Two equal links, one on each flank, make a prosthetic thumb bend at its base when its tip bends.

- Pin centres: 41.05 mm apart. The rear pin is 2.00 mm, the front pin 1.95 mm; the link turns on both.
- Side room: 1.25 mm.
- Obstacle: a round boss of 1.8 mm radius stands in the link's plane. With the thumb fully bent, its centre lies 3.5 mm behind the front pin and 2.9 mm to one side of the line between the pins.
- Load: 255 N of tension in each link, with 50 N on the thumb's pad.
- Greased, exposed to sweat.
- 4,000 a year.

With 1.25 mm of room the link is a flat strip, so I cut it by laser from 1 mm hard 301 sheet and ream the eyes to 2.05 mm.

The shank is 2.6 mm wide. A straight one would foul the boss, since 1.3 + 1.8 = 3.1 mm and only 2.9 mm is there. So the shank bows 1 mm away near the front pin, with a hollow of 2.6 mm radius that clears the boss by almost 0.5 mm. A shallower hollow lies on the opposite edge near the rear pin.

The bow adds bending: 255 / 2.6 + 255 × 1 / 1.13 = 324 MPa. Full-hard 301 carries that easily; soft stainless would not. The eyes are 4.2 mm across and see 255 / 2.15 = 119 MPa.

The model, in FreeCAD:

```python
"""Thumb coupling link."""

import FreeCAD as App
import Part
from FreeCAD import Vector
import math

PIN = 2
PLAY = 0.05
LINK_THICK = 1
LINK_EYE = 2.1
LINK_WAIST = 1.3
THUMB_ANCHOR = (-1, 4.6)
TIP_PIVOT = (41, 5.5)
TIP_HORN = (-1.1, -4.4)


def plus(a, b):
    return a[0] + b[0], a[1] + b[1]


THUMB_LINK_PINS = (THUMB_ANCHOR, plus(TIP_PIVOT, TIP_HORN))


def outline(corners):
    """A face inside arcs (centre x, y, radius), anticlockwise; a negative radius is hollow."""
    rounds = [(Vector(x, y, 0), r) for x, y, r in corners]
    pairs = list(zip(rounds, rounds[1:] + rounds[:1]))
    normals = [math.atan2((b - a).y, (b - a).x) - math.acos((r - s) / (b - a).Length) for (a, r), (b, s) in pairs]

    def out(t):
        return Vector(math.cos(t), math.sin(t), 0)

    edges = []
    for k, ((a, r), (b, s)) in enumerate(pairs):
        before, after = normals[k - 1], normals[k]
        sweep_by = (after - before) % math.tau - math.tau * (r < 0)
        edges.append(Part.Arc(a + out(before) * r, a + out(before + sweep_by / 2) * r, a + out(after) * r).toShape())
        edges.append(Part.LineSegment(a + out(after) * r, b + out(after) * s).toShape())
    return Part.Face(Part.Wire(edges))


def link_outline(length):
    """Two eyes, the rear one at the origin, on a slim shank that bows away from the boss near the front pin, on the -y side."""
    near, far, dip, bow = 4.5, length - 3.8, 0.25, 1
    return [(0, 0, LINK_EYE), (near, -dip - LINK_WAIST - 4, -4), (far, bow - LINK_WAIST - 2.6, -2.6), (length, 0, LINK_EYE),
            (far, bow + LINK_WAIST - 2, 2), (3.15, LINK_WAIST - dip + 2.8, -2.8)]


def link_bores(length):
    return [Part.makeCylinder((PIN + PLAY) / 2, LINK_THICK + 2, Vector(x, 0, -1)) for x in (0, length)]


length = math.dist(*THUMB_LINK_PINS)

link = outline(link_outline(length)).extrude(Vector(0, 0, LINK_THICK))
link = link.cut(link_bores(length))

result = link
Part.show(result)
```
